This plate ties the robot's rear beam to its deck and carries the hood's left hinge. Datum: x outward from the beam's end face, y back from the fascia, z up from the deck.

- Beam: M5 threads at y 43.8, z 13 and 88.
- Deck: M4 screws from below at x 5.5, y 15.8 and 75.8.
- Fascia: M3 screw at x 5.5, z 170.
- Hinge stay on the inner face: M5 screws at y 21.3, z 174 and 193; 4 mm pins at (30.3, 172) and (12.3, 196).
- Hood switch, M6 x 20, pointing forward at x 6, z 70. Its hexagon starts at y −0.7 and is 2 thick; allow 2.5 of adjustment and a 3 mm lock nut. A 2 mm lead leaves rearward.
- Housing wall at x 12.2, roof at z 204.8. A foam seal lies across the rear at y 92.8.

Load: 25 N rearward at z 678. Yearly need: 300.

The switch sets the thickness. An M6 thread at x 6 in an 11 mm plate keeps 3 mm of metal inside and 2 mm outside, and the plate still clears the housing wall by 1.2.

It is milled from 6061 plate, mostly from the outer side. A notch 6.8 deep takes the hexagon, its adjustment and the nut; it is 30 high, so a spanner can swing. Behind 12.5 mm of thread, a groove 7 wide and 8.5 deep leads the wire to the rear edge.

That groove leaves a 2.5 mm web. The push gives 25 x (678 − 70) = 15.2 N m there; the web alone, 86 deep, would see 5 MPa.

Beam screws are countersunk, so nothing stands out toward the housing. The plate is turned over to face the inner side and ream the pin seats 0.02 under size, since they place the hinge. The rear face ends at y 92.8, flush for the foam.

The model, in build123d:

```python
"""Left upright, drawn where it stands in the robot: x = 0 is the robot's middle, y = 0 its front face, z = 0 the bench.
The brief's datum lies at (-226.6, 364.2, 90), and its outward x runs toward -x here."""

from build123d import *

PITCH = {3: 0.5, 4: 0.7, 5: 0.8, 6: 1, 10: 1}  # M10 x 1 is a fine thread, not used here
CLEAR = {3: 3.4, 4: 4.5, 5: 5.5, 6: 6.6}
PRESS = 0.02
LEAD_IN = 0.5
SUNK = 2.24  # head of an ISO 10642 screw, in diameters
SKIN = 1.2
DECK_Z = 90
FASCIA_Y = 363
UPRIGHT_T, UPRIGHT_IN, UPRIGHT_YS, UPRIGHT_TOP = 11, 226.6, (FASCIA_Y + SKIN, 457), 293  # the folded housing clears them by 1.2 a side
UPRIGHT_X = UPRIGHT_IN + UPRIGHT_T / 2
UPRIGHT_FOOT_YS, FASCIA_SCREW_Z = (380, 440), 260
BEAM_YS = (402, 414)
BEAM_Y = sum(BEAM_YS) / 2
BEAM_END_ZS = (103, 178)
SWITCH_X = 232.6
SWITCH_Z = 160
SWITCH_HEAD = 2
SWITCH_RANGE = (-2, 2)
SWITCH_BUTTON, SWITCH_NUT_H, SWITCH_ADJUST = (10, 1.5), 3, 2.5  # it is screwed in or out to suit the hung hood, and locked with its nut
SWITCH_NOTCH, SWITCH_THREAD = 30, 12.5  # height of the room for the spanner, and length of thread in the upright
SWITCH_GROOVE = (7, 8.5)
HOOD_D = 360
BRACKET_YS = (362.5, 403)
BRACKET_T = 8
STAY_W = 30
STAY_SCREW_ZS = (264, 283)
STAY_Y = BRACKET_YS[0] + BRACKET_T + STAY_W / 2
STAY_DOWELS = [(STAY_Y + 9, 262), (STAY_Y - 9, 286)]
SWITCH_Y = HOOD_D + SWITCH_BUTTON[1] - SWITCH_RANGE[0]
SWITCH_SEAT_Y = SWITCH_Y + SWITCH_HEAD + SWITCH_ADJUST + SWITCH_NUT_H
REAR = (0, 1, 0)
UP = (0, 0, 1)
CUT, ON_BASE = Mode.SUBTRACT, (Align.CENTER, Align.CENTER, Align.MIN)


def at(point, way=UP, along=None):
    """A place whose z points along way."""
    return Location(Plane(point, x_dir=along, z_dir=way))


def span(middle, size):
    return middle - size / 2, middle + size / 2


def on_x(x, points):
    return [(x, y, z) for y, z in points]


def rect(us, vs, r=0):
    return [(us[0], vs[0], r), (us[1], vs[0], r), (us[1], vs[1], r), (us[0], vs[1], r)]


def outline(corners):
    """A polygon; a third number rounds its corner."""
    with BuildSketch() as sketch:
        Polygon(*[c[:2] for c in corners], align=None)
        for c in corners:
            if len(c) > 2 and c[2]:
                fillet(sketch.vertices().sort_by_distance((*c[:2], 0))[0], c[2])
    return sketch.sketch


def slots(points, length, width, angle=0):
    with BuildSketch() as sketch:
        with Locations(*points):
            SlotOverall(length, width, rotation=angle)
    return sketch.sketch


def plate(axis, ends, shape, mode=Mode.ADD):
    """Extrudes a sketch or corners, drawn in (y, z), (x, z) or (x, y), along that axis from end to end."""
    low, high = sorted(ends)
    plane = {"x": Plane.YZ.offset(low), "y": Plane.XZ.offset(-high), "z": Plane.XY.offset(low)}[axis]
    extrude(plane * (outline(shape) if isinstance(shape, list) else shape), amount=high - low, dir=plane.z_dir, mode=mode)


def block(xs, ys, zs, mode=Mode.ADD):
    plate("z", zs, rect(xs, ys), mode)


def rods(points, way, d, length, mode=Mode.ADD):
    with Locations(*[at(p, way) for p in points]):
        Cylinder(d / 2, length, align=ON_BASE, mode=mode)


def holes(points, way, d, depth):
    rods(points, way, d, depth, CUT)


def tapped(points, way, d, depth):
    """Blind threads; the tap drill goes three pitches further."""
    holes(points, way, d, depth)
    holes(points, way, round(d - PITCH[d], 1), depth + 3 * PITCH[d])


def countersunk(points, way, d, depth):
    holes(points, way, CLEAR[d], depth)
    with Locations(*[at(p, way) for p in points]):
        Cone(SUNK * d / 2, CLEAR[d] / 2, (SUNK * d - CLEAR[d]) / 2, align=ON_BASE, mode=CUT)


def seats(points, way, d, depth):
    """Bores that locate something, each with a lead-in."""
    holes(points, way, d, depth)
    with Locations(*[at(p, way) for p in points]):
        Cone(d / 2 + LEAD_IN, d / 2, LEAD_IN, align=ON_BASE, mode=CUT)


side = -1

inner, outer, inward = side * UPRIGHT_IN, side * (UPRIGHT_IN + UPRIGHT_T), (-side, 0, 0)
(wide, deep), groove = SWITCH_GROOVE, (SWITCH_SEAT_Y + SWITCH_THREAD, UPRIGHT_YS[1] + 5)
with BuildPart() as upright:
    block((inner, outer), UPRIGHT_YS, (DECK_Z, UPRIGHT_TOP))
    plate("x", (inner, outer), rect((HOOD_D - 5, SWITCH_SEAT_Y), span(SWITCH_Z, SWITCH_NOTCH), 4), CUT)
    countersunk([(outer, BEAM_Y, z) for z in BEAM_END_ZS], inward, 5, UPRIGHT_T)
    seats(on_x(inner, STAY_DOWELS), (side, 0, 0), 4 - PRESS, UPRIGHT_T)
    holes([(outer, STAY_Y, z) for z in STAY_SCREW_ZS], inward, 5, UPRIGHT_T)
    tapped([(side * UPRIGHT_X, y, DECK_Z) for y in UPRIGHT_FOOT_YS], UP, 4, 10)
    tapped([(side * UPRIGHT_X, UPRIGHT_YS[0], FASCIA_SCREW_Z)], REAR, 3, 8)
    holes([(side * SWITCH_X, SWITCH_SEAT_Y, SWITCH_Z)], REAR, 6, SWITCH_THREAD + wide)
    plate("x", (outer, outer - side * deep), slots([(sum(groove) / 2, SWITCH_Z)], groove[1] - groove[0], wide), CUT)

result = upright.part
```
